A stepper motor's shaft carries two magnet-and-core stacks, two bearings and a code disc. Positions in mm behind the mounting face.

- Output: 8 (+0 / -0.013), reaching 21 in front of the face, with a flat 15 long and 7.5 across.
- Ball bearings, bore 8: from 3 to 10 and from 76 to 83, pressed on. A spring pushes the front one rearward with 60 N, and the shaft must pass that on to the rear one.
- Iron cores, bore 11.00, from 14 to 71, with a key 2.97 wide reaching in to radius 4.6. They are bonded on. Magnets between them act along the shaft, and their flux must not return through it.
- Disc hub: bore 6, from 96.5 to 102.5, held by a set screw at 100.
- Loads: 75 N sideways, 20 in front of the face; 2 N m.

Dry indoor air; 20,000 a year.

The magnets choose the material. An ordinary steel shaft would carry their flux from core to core, while stainless 303 is nearly non-magnetic, turns well and needs no plating.

Everything but the front bearing goes on from the rear, so the diameters fall that way from one collar, 12.5 mm across and 4 mm long, with a relief groove behind it. The front bearing stops on its front face and the cores on its rear face. The core seat is 10.96 mm, which leaves room for adhesive, and its end is the rear bearing's shoulder. The journals are ground to 8.002 mm; the shaft beyond them is 7.99 mm, so a bearing slides freely until its seat. A last shoulder stops the disc hub on a 5.99 mm tail with a flat for the screw.

The keyway's floor lies 4.5 mm from the axis, outside the 8 mm journals, so one straight pass cuts it through collar and seat.

Bending at the front bearing is 75 x 26.5 / 50.3 = 40 MPa.

The model, in CadQuery:

```python
"""Shaft. z = 0 lies in the mounting face and Z points to the output end, so positions behind the face are negative here.
The front bearing and the cores stop at the collar; the rear bearing and the disc's hub have shoulders of their own."""

import cadquery as cq

SHAFT_D, SHAFT_REACH, SHAFT_EDGE = 8, 21, 0.4
END_D, JOURNAL_D = SHAFT_D - 0.01, SHAFT_D + 0.002
FLAT_L, FLAT_ACROSS = 15, 7.5
FRONT_L = 12
STATOR_L = 62
REAR_L = 13.5
STATOR_END = FRONT_L + STATOR_L
REAR_END = STATOR_END + REAR_L
LEAD_IN = 0.3
ROTOR_START = FRONT_L + 2  # the last core ends 1.8 short of the rear bell, which is room for four cores that each come out up to 0.25 too long
CORE_BORE, CORE_PLAY = 11, 0.04  # a bonded seat
CORE_SEAT_D = CORE_BORE - CORE_PLAY
KEYWAY_W = 3
KEYWAY_FLOOR = 4.5
COLLAR_D, COLLAR_L, COLLAR_EDGE, NECK_D, NECK_L = 12.5, 4, 0.6, 10.6, 1
BEARING_W = 7
FRONT_BEARING, REAR_BEARING = ROTOR_START - COLLAR_L - BEARING_W, STATOR_END + 2
DISC_AT = 10
DISC_HUB_L = 5
DISC_PILOT_L = 1
DISC_HUB_BORE = 6
HUB_STOP, SHAFT_TAIL = REAR_END + DISC_AT - DISC_PILOT_L, REAR_END + DISC_AT + DISC_HUB_L
TAIL_D, TAIL_FLAT = DISC_HUB_BORE - 0.01, 2.6  # the flat's distance from the axis

end, journal, collar, neck, seat, tail = (d / 2 for d in (END_D, JOURNAL_D, COLLAR_D, NECK_D, CORE_SEAT_D, TAIL_D))
front, shoulder, rear = -FRONT_BEARING, COLLAR_L - ROTOR_START, -REAR_BEARING - BEARING_W

# Half a section through the axis, from (radius, height) points, to be revolved
shaft = (
    cq.Workplane("XZ")
    .polyline([(0, SHAFT_REACH), (end - SHAFT_EDGE, SHAFT_REACH), (end, SHAFT_REACH - SHAFT_EDGE), (end, front), (journal, front), (journal, shoulder),
               (collar - COLLAR_EDGE, shoulder), (collar, shoulder - COLLAR_EDGE), (collar, -ROTOR_START),
               (neck, -ROTOR_START), (neck, -ROTOR_START - NECK_L), (seat, -ROTOR_START - NECK_L),
               (seat, LEAD_IN - REAR_BEARING), (seat - LEAD_IN, -REAR_BEARING), (journal, -REAR_BEARING), (journal, rear), (end, rear),
               (end, LEAD_IN - HUB_STOP), (end - LEAD_IN, -HUB_STOP), (tail, -HUB_STOP),
               (tail, SHAFT_EDGE - SHAFT_TAIL), (tail - SHAFT_EDGE, -SHAFT_TAIL), (0, -SHAFT_TAIL)])
    .close()
    .revolve(360, (0, 0, 0), (0, 1, 0))
)

# The output flat, the keyway and the set screw's flat lie on one side
output_flat = cq.Workplane("XY", origin=(FLAT_ACROSS - end, 0, SHAFT_REACH - FLAT_L)).box(1, SHAFT_D, FLAT_L, centered=(False, True, False))
keyway = cq.Workplane("XY", origin=(KEYWAY_FLOOR, 0, -REAR_END)).box(collar, KEYWAY_W, REAR_END, centered=(False, True, False))
screw_flat = cq.Workplane("XY", origin=(TAIL_FLAT, 0, -SHAFT_TAIL)).box(1, SHAFT_D, DISC_HUB_L, centered=(False, True, False))

result = shaft.cut(output_flat).cut(keyway).cut(screw_flat)
```
